Hidden inside a control fascia above a freezer door, this part holds the door's upper pivot pin, 8 mm across and pointing down. With x from the cabinet's centreline, y from the door's face and z from the ground, the pin stands at (286, 12) and meets the door's bush round z = 764; the cabinet's front is a flat face at y = 50 with two M5 threads at x = 250 and 274, z = 806. The fascia leaves room from y = 1.5 to 50, z = 782.5 to 823 and up to x = 295, and the pin pushes with up to 150 N in any horizontal direction but carries no weight; 2,000 a year.

Pin and screws stand at right angles, so an angle bent from one plate joins them. S355, 4.76 thick, gives the pin a seat deep enough to stand upright without a boss.

A push along y acts 42 below the screws. Across their holes 42 of the 53 mm width remains, with a section modulus of 159 mm³: 150 × 42 / 159 = 40 MPa.

The level leg lies at z = 783, just above the fascia's floor, and runs forward to y = 3, which leaves 5 mm of metal in front of the pin's hole. The upright leg ends at z = 819. The inside bend radius is 9; the curve ends near z = 797, so the screw heads, which reach down to 801, sit on flat metal. Screw holes are drilled and the pin's seat reamed after bending, so the bend cannot distort them. The pin is welded in before zinc plating.

The model, in build123d:

```python
"""Top hinge."""

from itertools import pairwise
from build123d import *

HINGE_T = 4.76
FRONT = 50
TOP = 825
NUT_L = 44
NUT_PITCH = 24
PIVOT_X = 286
PIVOT_Y = 12
PIN_D = 8
TOP_HINGE_X, TOP_HINGE_Z, TOP_HINGE_R, TOP_SCREW_Z = 262, 783, 9, 806
CLEAR = {3: 3.4, 4: 4.5, 5: 5.5, 6: 6.6, 8: 9}
X, Y, Z = (1, 0, 0), (0, 1, 0), (0, 0, 1)
LEFT = (-1, 0, 0)
CUT = Mode.SUBTRACT


def at(point, way=Z):
    """A place whose z axis points the given way."""
    return Plane(point, x_dir=Y if way in (X, LEFT) else X, z_dir=way).location


def holes(d, way, points, reach=8):
    with Locations(*[at(p, way) for p in points]):
        Cylinder(d / 2, 2 * reach, mode=CUT)


def fold(way, span, t, *corners, r=None):
    """Sheet bent at the corners with an inside radius of r, or else t; it lies left of their line."""
    r = r or t
    line = [Vector(p) for p in corners]
    normals = [(b - a).normalized().rotate(Axis.Z, 90) for a, b in pairwise(line)]
    turns = list(pairwise([normals[0], *normals, normals[-1]]))
    other = [p + (a + b) * t / (1 + a.dot(b)) for p, (a, b) in zip(line, turns)]
    plane = {X: Plane.YZ, Y: Plane.XZ, Z: Plane.XY}[way]
    with BuildSketch(Plane(Vector(way) * span[0], plane.x_dir, plane.z_dir)) as section:
        Polygon(*line, *other[::-1], align=None)
        for p, q, (a, b) in list(zip(line, other, turns))[1:-1]:
            for corner, radius in zip((p, q) if a.cross(b).Z > 0 else (q, p), (r + t, r)):
                fillet(section.vertices().sort_by_distance(corner)[0], radius)
    extrude(section.sketch, amount=span[1] - span[0], dir=way)


NUT_HOLES = (-NUT_PITCH / 2, NUT_PITCH / 2)
TOP_SCREWS = [(TOP_HINGE_X + x, FRONT, TOP_SCREW_Z) for x in NUT_HOLES]


def top_hinge_angle():
    with BuildPart() as angle:
        fold(X, (TOP_HINGE_X - NUT_L / 2, PIVOT_X + 7), HINGE_T, (3, TOP_HINGE_Z), (FRONT, TOP_HINGE_Z), (FRONT, TOP - 6), r=TOP_HINGE_R)
    return angle.part


with BuildPart() as hinge:
    add(top_hinge_angle())
    holes(PIN_D, Z, [(PIVOT_X, PIVOT_Y, TOP_HINGE_Z)])
    holes(CLEAR[5], Y, TOP_SCREWS)

result = hinge.part
```
